This shaft joins the two fine focus knobs of a microscope and drives a reduction gear near the left one. One turn moves the focus by 0.505 mm, and users set it to 2 µm from either side. Positions are in mm from the middle of the stand, left negative.

- Two bushes, bore 3.02: from -78.5 to -73.5 and from 81 to 86.
- A loose gear, bore 3.03, turns on the shaft from -85.6 to -78.6.
- The driving pinion, bore 3.00, is fixed from -89.8 to -85.8.
- Beyond -90 the shaft passes a 4.2 mm hole.
- Knobs from 94.6 to 102 on both sides, with a D-shaped bore: 3.02 wide, flat 1.12 from the axis. An M3 nut, 4 mm high, holds each.
- The shaft enters from the left, with the pinion already on it.
- Torque: 11 N mm in use, 22 N mm if the drive is forced.
- 3,000 a year.

Twist matters more than strength. From the right knob to the pinion there are about 180 mm of shaft. At 11 N mm a 2.98 mm steel shaft twists 11 × 180 / (77,000 × 7.74) = 0.0033 rad, or 0.19°. That is 0.3 µm of focus, well inside 2 µm.

Stainless 303 rod of 4 mm, thick enough for the 3.7 mm collar, is turned down on both sides of it in a sliding-head lathe, cut off at 212.6 mm, threaded M3 over 6 mm at both ends, and ground. The running diameter of 2.98 mm leaves 0.04 mm in the bushes.

The pinion's seat is ground to 3.01 mm for a light press fit. A collar 3.7 mm across and 1 mm wide stops the pinion on its left and clears the 4.2 mm hole. The pinion and the loose gear go on from the right end, so nothing on that side is thicker than the thread.

A flat 1.1 mm from the axis runs from 93.6 mm to each end and turns the knob. It crosses the thread, which still carries the nut on the rest of its round.

The model, in CadQuery:

```python
"""Fine shaft."""

import cadquery as cq

GEAR_GRIP = 0.02
RACK_MODULE = 0.6
PINION_TEETH = 24
FINE_START = 93.6
MODULE = 0.5
SMALL = 13
LARGE = 40
FINE_SHAFT_END = 106.3
FINE_D = 2.98
FINE_FLAT = 1.1
FINE_THREAD = 6
GEARS = {"pinion": (RACK_MODULE, PINION_TEETH, 12, 10), "output": (MODULE, LARGE, 3.2, 9.5), "input": (MODULE, SMALL, 4, 3),  # module, teeth, width, bore
         "cluster pinion": (MODULE, SMALL, 4, 3.03), "long pinion": (MODULE, SMALL, 6.7, 3.03), "cluster wheel": (MODULE, LARGE, 3, 5)}
INPUT_X = 85.8

FINE_ROUNDS = [  # the input pinion is pressed against a collar
    (FINE_D, -FINE_SHAFT_END, -INPUT_X - 5), (3.7, -INPUT_X - 5, -INPUT_X - 4), (GEARS["input"][3] + GEAR_GRIP / 2, -INPUT_X - 4, -INPUT_X), (FINE_D, -INPUT_X, FINE_SHAFT_END)]

part = cq.Workplane("XY")
for d, start, end in FINE_ROUNDS:
    part = part.union(cq.Workplane("XY", origin=(0, 0, start)).circle(d / 2).extrude(end - start))

thread = cq.Workplane("XY", origin=(0, 0, FINE_SHAFT_END)).circle(3 / 2).extrude(-FINE_THREAD)
part = part.union(thread).union(thread.mirror("XY"))

flat = cq.Workplane("XY", origin=(FINE_FLAT, 0, FINE_START)).box(2 - FINE_FLAT, 4, 110 - FINE_START, centered=(False, True, False))
part = part.cut(flat).cut(flat.mirror("XY"))

result = part
```
